Lower half of a fixture that holds cylindrical cells upright for spot welding. The fixture is also turned over, so this plate then lies on live nickel strip and the weld pins enter through it. We make 60 a year.

The datum is the plate's middle. Cells of 21.2 mm stand in 20 columns, 19.66 mm apart, of 10 cells at 22.7 mm, alternate columns shifted by 5.7 mm either way. Their holders follow a scalloped outline of 23.2 mm circles. The weld pins are 8 mm across as a pair and press with up to 183 N per cell.

Four 8 mm steel pins, pressed in, guide the upper plate, which rests on the nickel strip: at x -147.4 and 167.1, y -125; and at x -167.1 and 186.8, y 125.

Between side stop and opened clamp there is 412 mm; from the back stops to the table's edge, 284 mm. The back stops touch the rear edge. An 8 mm key pin at x -25 reaches 6 mm inside that edge.

The plate touches live strip, so it is phenolic laminate, which insulates and mills well. The pocket follows the holders' outline with 23.6 mm scallops, 0.2 mm clear of each arc. It is 397 mm wide, so a 406 mm plate keeps 4.4 mm of wall at the sides and still fits the 412 mm opening. The depth is 264 mm.

Of 14 mm thickness the pocket takes 9 mm and leaves a 5 mm web under the cells. Each cell has a 10 mm hole, 1 mm clear of the weld pins on each side, with a 16 mm mouth outside to lead them in. The cell bears on about 270 mm², so 183 N is only 0.7 MPa.

The steel pins stand beside columns that are shifted inward, where the rim is widest. The notch for the key pin is 7 mm deep, 1 mm more than the pin's reach. Pocket and holes are cut from inside; mouths and the edge bevel from outside.

CAD program (CadQuery, mm):

```python
"""Lower fixture plate."""

import math
import cadquery as cq


def row(count, pitch):
    """Evenly spaced places about zero."""
    return [(k - (count - 1) / 2) * pitch for k in range(count)]


LEAD_IN = 0.5
CELL_PITCH = 22.7
COLUMNS = 20
ROWS = 10
COLUMN_PITCH = CELL_PITCH * math.cos(math.radians(30))
FIXTURE_W, FIXTURE_D, FIXTURE_T, FIXTURE_WEB, POCKET_D = 406, 264, 14, 5, 23.6
WELD_HOLE, WELD_MOUTH, DOWEL = 10, 16, 8
DOWEL_SEAT = DOWEL - 0.03  # a press fit
FIXTURE_PINS = [((c - (COLUMNS - 1) / 2) * COLUMN_PITCH, s * 125) for c, s in ((2, -1), (18, -1), (1, 1), (19, 1))]
KEY_X, KEY_REACH, KEY_NOTCH_W = -25, 6, 30
FIXTURE_EDGE = 1.2


def cell_places(columns=range(COLUMNS)):
    """Centres of the staggered cell positions, from the middle of the fixture."""
    return [(row(COLUMNS, COLUMN_PITCH)[c], y + CELL_PITCH / 4 * (-1) ** c) for c in columns for y in row(ROWS, CELL_PITCH)]


def pack_outline(columns, d, margin=0):
    """The scalloped outline round some columns of cells."""
    cells = cell_places(columns)
    left, right, depth = cells[0][0], cells[-1][0], (ROWS - 0.4) * CELL_PITCH + margin
    rim = [(x, y) for x, y in cells if x in (left, right) or abs(y) + d / 2 > depth / 2]
    return (
        cq.Sketch()
        .rect(right - left, depth)
        .vertices()
        .fillet(9)
        .reset()
        .rect(right - left + 2 * margin, depth - 3 * margin)
        .push(rim)
        .circle(d / 2)
        .reset()
        .clean()
    )


def countersunk_bore(d, mouth_d, exit_d):
    """A bore through the plate, with 45 degree countersinks at its two ends."""
    profile = [(0, 0), (mouth_d / 2, 0), (d / 2, (mouth_d - d) / 2)]
    if exit_d > d:
        profile += [(d / 2, FIXTURE_T - (exit_d - d) / 2)]
    profile += [(exit_d / 2, FIXTURE_T), (0, FIXTURE_T)]
    return cq.Workplane("XZ").polyline(profile).close().revolve(360, (0, 0), (0, 1)).val()


def fixture_plate(pin_hole, pin_mouth):
    """Origin on the outer face; the pocket for the pack opens inward."""
    notch = (
        cq.Workplane("XY")
        .center(KEY_X, FIXTURE_D / 2 - KEY_REACH - 1 + KEY_NOTCH_W / 2)
        .rect(KEY_NOTCH_W, KEY_NOTCH_W)
        .extrude(FIXTURE_T)
        .edges("|Z")
        .fillet(9)
    )
    pocket = (
        cq.Workplane("XY", origin=(0, 0, FIXTURE_WEB))
        .placeSketch(pack_outline(range(COLUMNS), POCKET_D, 7.2))
        .extrude(FIXTURE_T)
    )
    weld_bore = countersunk_bore(WELD_HOLE, WELD_MOUTH, WELD_HOLE)
    pin_bore = countersunk_bore(pin_hole, pin_mouth, pin_hole + 2 * LEAD_IN)
    return (
        cq.Workplane("XY")
        .rect(FIXTURE_W, FIXTURE_D)
        .extrude(FIXTURE_T)
        .cut(notch)
        .edges("|Z")
        .filter(lambda e: abs(e.Center().y) > FIXTURE_D / 2 - 0.01)
        .fillet(3)
        .faces("<Z")
        .edges()
        .chamfer(FIXTURE_EDGE)
        .cut(pocket)
        .pushPoints(cell_places())
        .cutEach(lambda loc: weld_bore.moved(loc))
        .pushPoints(FIXTURE_PINS)
        .cutEach(lambda loc: pin_bore.moved(loc))
    )


result = fixture_plate(DOWEL_SEAT, 9)
```
